Spray liquid reaches a drone's nozzle through this fitting, which also holds the nozzle's rod under the motor. It hangs from a flat face 33 mm across, the datum, with M3 threads 11.5 mm to either side of the axis, on a line square to the hose barb. M3 x 8 button screws, 5.7 mm across the head, enter from below. A tube of 12 mm outside and 8 mm inside diameter, carrying the nozzle, is bonded in from below with its top end 39 mm under the datum. A hose barb with a 4.5 mm long M5 thread and a sealing ring points towards the drone's body, 33 mm under the datum, where its hose clears a lamp. Pressure is up to 5 bar. Crop chemicals, hosing and knocks in handling are normal. We need 4,000 a year.

Nearly every surface is round about one axis, so the fitting is turned from 6061-T6 bar. A spot face, cross port and screw holes follow.

The flange is 30 mm across and 3 mm thick. The body below it is 16 mm, which leaves 0.65 mm between it and the screw heads.

The rod enters a 12.1 mm bore 11 mm deep and stops on a shoulder. At 5 bar the liquid pushes on it with 0.5 x 113 = 57 N. Spread over 415 mm² of bond, that is 0.14 MPa, so the joint's strength is there for knocks.

Above the shoulder a 5 mm gallery meets the M5 port. The barb's ring can't seal on a round body, so a flat 10 mm across is cut 6.2 mm from the axis. It leaves 3.7 mm of thread. From the gallery's end up to the flange the body stays solid, which keeps liquid away from the datum face. Anodising guards the outside.

The part in FreeCAD (millimetres):

```python
"""Rod mount. The datum face lies on z = -28, with the rod below it, and the barb's port points to -x."""

import FreeCAD as App
import Part
from FreeCAD import Vector

M5 = 5
M3_CLEAR = 3.4
COVER_BOTTOM = -28
ROD_SCREWS = ((0, 11.5), (0, -11.5))
ROD_FLANGE, ROD_MOUNT_D, ROD_MOUNT_END, PORT_Z, GALLERY_D = (30, 3), 16, -78, -61, 5
PORT_FACE, PORT_FACE_D = 6.2, 10  # a flat seat for the barb's seal
ROD_D = 12
ROD_TOP = -67


def section(profile):
    outside, inside = profile
    points = [Vector(x, 0, z) for z, x in [*inside, *outside[::-1]]]
    return Part.Face(Part.makePolygon(points + points[:1]))


def rod_mount_profile():
    (flange, thick), r, bore = ROD_FLANGE, ROD_MOUNT_D / 2, ROD_D / 2 + 0.05
    outside = [(ROD_MOUNT_END, r - 1), (ROD_MOUNT_END + 6, r), (COVER_BOTTOM - thick, r), (COVER_BOTTOM - thick, flange / 2), (COVER_BOTTOM, flange / 2)]
    inside = [(ROD_MOUNT_END, bore), (ROD_TOP, bore), (ROD_TOP, GALLERY_D / 2), (PORT_Z + 4, GALLERY_D / 2), (PORT_Z + 4, 0), (COVER_BOTTOM, 0)]
    return outside, inside


mount = section(rod_mount_profile()).revolve(Vector(0, 0, 0), Vector(0, 0, 1), 360)
mount = mount.cut(Part.makeCylinder(M5 / 2, ROD_MOUNT_D, Vector(0, 0, PORT_Z), Vector(-1, 0, 0)))
mount = mount.cut(Part.makeCylinder(PORT_FACE_D / 2, ROD_MOUNT_D, Vector(-PORT_FACE, 0, PORT_Z), Vector(-1, 0, 0)))
for x, y in ROD_SCREWS:
    mount = mount.cut(Part.makeCylinder(M3_CLEAR / 2, -ROD_MOUNT_END, Vector(x, y, ROD_MOUNT_END)))

result = mount.removeSplitter()
Part.show(result)
```
